The rearmost part of a servo motor protects its encoder from coolant, oil and knocks (IP67), and carries the signal connector. Its seat is z = 0, rearwards positive; y is up.

- Seat: 82 mm across, on a metal base with a 57 spigot 3.5 long. A 1.5 mm O-ring lies round the spigot at the seat.
- Four M4 screws on a 72 circle, from 45°, clamp it and must stay tight when hot.
- Inside: a 53 mm circuit board at z = 19.5 to 21.1, with plug and leads behind it to z = 30.2.
- Connector: faces up at z = 20, flange underside about 41 above the axis. Body 12 mm across, flange 23 square, four screws 17 apart, flat gasket. Its five leads run inside to the board.
- No more than 50 mm long.
- No load but plugging and handling.
- 20,000 a year.

The cover carries almost nothing, so a moulding replaces a casting and its machining. PBT-GF30 stands oil and warmth and keeps its shape.

The hood is 34.5 mm long with walls of about 2.5 mm and 2° of draft. It leaves 1.8 mm behind the leads and over 1 mm round the board. At the mouth a step 59.4 mm wide squeezes the O-ring by 20% against the base's spigot.

Plastic creeps under a tight screw. The 4 mm flange therefore has 5.92 mm holes for pressed-in 6 mm steel sleeves, which carry the clamping force.

A round neck rises to 40 mm above the axis, with a 14 mm bore for the connector's body and leads. A slide forms it. Four bosses on the neck have blind pilot holes, 2.4 mm at the mouth and 11 mm deep, for thread-forming screws, so no inserts are needed.

CAD program (build123d, mm):

```python
"""Encoder cover."""

import math
from build123d import *

CORD_ROOM = 1.2
CORD_SEAT = 2
MOTOR_END = 175
SMALL = dict(flange=23, t=2, pitch=17, barrel=15.5, high=6.7, back=12, deep=4)  # CM10
ENCODER_AT, ENCODER_D, ENCODER_SPIGOT_D, ENCODER_CIRCLE = 136, 82, 57, 72
BASE_T = 4.5
HOOD_AT, HOOD_WALL, HOOD_FLANGE_T, HOOD_DRAFT = ENCODER_AT + BASE_T, 2.5, 4, 2
HOOD_L = MOTOR_END - HOOD_AT
NECK_Z, NECK_TOP, NECK_BORE = 20, 40, 14
SLEEVE, SLEEVE_GRIP = (4.3, 6, HOOD_FLANGE_T), 0.08  # steel sleeves take the screws' load off the plastic


def polar(r, angle):
    return r * math.cos(math.radians(angle)), r * math.sin(math.radians(angle))


def circle_of(d, count, start):
    return [polar(d / 2, start + 360 * k / count) for k in range(count)]


def slope(length, angle):
    return length * math.tan(math.radians(angle))


def corners(w, h, x=0, y=0):
    return [(x + i * w / 2, y + j * h / 2) for i, j in ((1, 1), (-1, 1), (-1, -1), (1, -1))]


def round_corner(before, here, after, radius):
    """Start, middle and end of the arc that rounds a corner."""
    back, on = (before - here).normalized(), (after - here).normalized()
    half = math.radians(back.get_angle(on)) / 2
    leg, rise = radius / math.tan(half), radius / math.sin(half) - radius
    return [here + back * leg, here + (back + on).normalized() * rise, here + on * leg]


def runs(points, closed=True):
    """An outline as straight runs (a, b) and arcs (a, middle, b)."""
    places = [Vector(*p[:2]) for p in points]
    stops = [round_corner(places[k - 1], places[k], places[(k + 1) % len(places)], p[2]) if any(p[2:]) else [places[k]] for k, p in enumerate(points)]
    out = []
    for stop, after in zip(stops, stops[1:] + [stops[0] if closed else None]):
        if len(stop) == 3:
            out.append(tuple(stop))
        if after and (after[0] - stop[-1]).length > 1e-6:
            out.append((stop[-1], after[0]))
    return out


def outline(points, plane=Plane.XY):
    with BuildSketch(plane) as sketch:
        with BuildLine():
            for run in runs(points):
                (Line if len(run) == 2 else ThreePointArc)(*run)
        make_face()
    return sketch.sketch


def revolved(points):
    with BuildPart() as body:
        revolve(outline(points, Plane.XZ), Axis.Z)
    return body.part


def pin(d, start, end, angle):
    """A round boss or core, d across at z = start and narrowing to z = end."""
    return revolved([(0, start), (d / 2, start), (d / 2 - slope(abs(end - start), angle), end), (0, end)])


def facing_up(points, y):
    return [Location((x, y, z), (-90, 0, 0)) for x, z in points]


ENCODER_SCREWS = circle_of(ENCODER_CIRCLE, 4, 45)
NECK_HOLES = corners(SMALL["pitch"], SMALL["pitch"], 0, NECK_Z)
NECK_PILOT_D, NECK_PILOT_L = 2.3, 11  # for thread-forming screws


def neck_core():
    return pin(NECK_BORE, 1, -NECK_TOP / 2, 1).moved(facing_up([(0, NECK_Z)], NECK_TOP)[0])


def hood_room():
    r, seat = ENCODER_SPIGOT_D / 2 + 0.1, ENCODER_SPIGOT_D / 2 + CORD_ROOM
    return revolved([
        (0, 0), (seat + 0.4, 0), (seat, 0.6), (seat - 0.03, CORD_SEAT), (r + 0.05, CORD_SEAT),
        (r - slope(HOOD_L - HOOD_WALL - CORD_SEAT, HOOD_DRAFT), HOOD_L - HOOD_WALL, 1.5), (0, HOOD_L - HOOD_WALL)])


r = ENCODER_SPIGOT_D / 2 + HOOD_WALL
with BuildPart() as part:
    add(revolved([
        (0, 0), (ENCODER_D / 2, 0), (ENCODER_D / 2 - 0.15, HOOD_FLANGE_T, 0.8), (r, HOOD_FLANGE_T, 1),
        (r - slope(HOOD_L - HOOD_FLANGE_T, HOOD_DRAFT), HOOD_L, 4), (0, HOOD_L)]))
    # Neck for the receptacle, with four screw bosses
    with Locations(facing_up([(0, NECK_Z)], NECK_TOP)):
        add(pin(NECK_BORE + 2 * HOOD_WALL + 0.6, -NECK_TOP / 2, 0, 1))
    with Locations(facing_up(NECK_HOLES, NECK_TOP)):
        add(pin(6.8, -NECK_TOP / 2, 0, 1))
        add(pin(NECK_PILOT_D + 0.1, 0, -NECK_PILOT_L, 0.5), mode=Mode.SUBTRACT)
    add(hood_room(), mode=Mode.SUBTRACT)
    add(neck_core(), mode=Mode.SUBTRACT)
    with Locations(ENCODER_SCREWS):
        add(pin(SLEEVE[1] - SLEEVE_GRIP, HOOD_FLANGE_T, 0, 0), mode=Mode.SUBTRACT)

result = part.part
```
